An air cylinder drives a guided plate up and down, and this part couples its piston rod to the plate's top face, the datum. The rod is 25 mm thick and ends in an M20 x 1.5 thread, 12 mm long, with a round nut of 36 x 8 mm screwed up to the shoulder. Downward, the rod's end pushes on the plate directly with 3 kN; upward, the coupling lifts with about 340 N. Two guides fix the plate's path, and the rod may stand up to 1 mm off it in any direction. Four M6 screws come up through the plate on a 52 mm circle. There is 60 mm of free height above the plate; 200 couplings a year.

Guides and piston rod would fight each other if they were joined rigidly, so the joint has to float. The flange is a cup over the rod's nut: a 38 mm recess round the 36 mm nut and a 27 mm neck round the 25 mm rod give 1 mm of play on every side. The recess is 12.2 mm deep, 0.2 more than the thread is long, so the nut is never clamped.

Pressing bypasses the part. In lifting, the nut bears on 445 mm2 of roof, under 1 MPa, and the roof is 9.8 mm thick.

At 66 mm diameter, 4 mm of metal stays on each side of the M6 threads. The part is turned from C45, recessed from below, 22 mm high, and tapped through for the four screws.

The part in build123d (millimetres):

```python
"""Ram flange. A floating joint: the piston rod's end pushes on the carrier, and its nut lifts by the roof of this recess, with room to shift."""

import math
from build123d import *

UP = (0, 0, 1)
LEAD_IN = 0.5


def cos(angle):
    return math.cos(math.radians(angle))


def sin(angle):
    return math.sin(math.radians(angle))


def polar(radius, angles):
    return [(radius * cos(a), radius * sin(a)) for a in angles]


PRESS_ROD = 25
FLANGE_D, FLANGE_H, FLANGE_SCREWS = 66, 22, polar(26, (45, 135, 225, 315))
ROD_THREAD, ROD_NUT, ROD_FLOAT, ROD_END_PLAY = 12, (36, 8), 1, 0.2  # the piston rod's floating end, DIN 1804 M20 x 1.5


def pins(points, way, d, length, mode=Mode.ADD):
    """Cylinders that start at the points and run along the way."""
    with Locations(*(Plane(p, z_dir=way) for p in points)):
        Cylinder(d / 2, length, align=(Align.CENTER, Align.CENTER, Align.MIN), mode=mode)


def holes(points, way, d, depth):
    pins(points, way, d, depth, Mode.SUBTRACT)


def level(points, z):
    return [(x, y, z) for x, y in points]


def half_section(outline, lead_in=LEAD_IN, sharp=()):
    """The sketch of a round piece from its (diameter, z) corners, anticlockwise, with a chamfer on each outer edge."""
    points = [Vector(d / 2, z) for d, z in outline]
    edges = [p for a, p, b in zip(points[-1:] + points, points, points[1:] + points[:1])
             if p.X and (p - a).normalized().cross((b - p).normalized()).Z > 0.9 and min((p - a).length, (b - p).length) > 1.5 * lead_in and (2 * p.X, p.Y) not in sharp]
    with BuildSketch(Plane.XZ) as section:
        Polygon(*points, align=None)
        if lead_in:
            chamfer([v for v in section.vertices() if any((Vector(v) - p).length < 1e-6 for p in edges)], lead_in)
    return section.sketch


recess, depth, neck = ROD_NUT[0] + 2 * ROD_FLOAT, ROD_THREAD + ROD_END_PLAY, PRESS_ROD + 2 * ROD_FLOAT
with BuildPart() as flange:
    revolve(half_section([(recess, 0), (FLANGE_D, 0), (FLANGE_D, FLANGE_H), (neck, FLANGE_H), (neck, depth), (recess, depth)], lead_in=1, sharp=[(neck, depth), (neck, FLANGE_H)]), Axis.Z)
    holes(level(FLANGE_SCREWS, 0), UP, 6, FLANGE_H)

result = flange.part
```
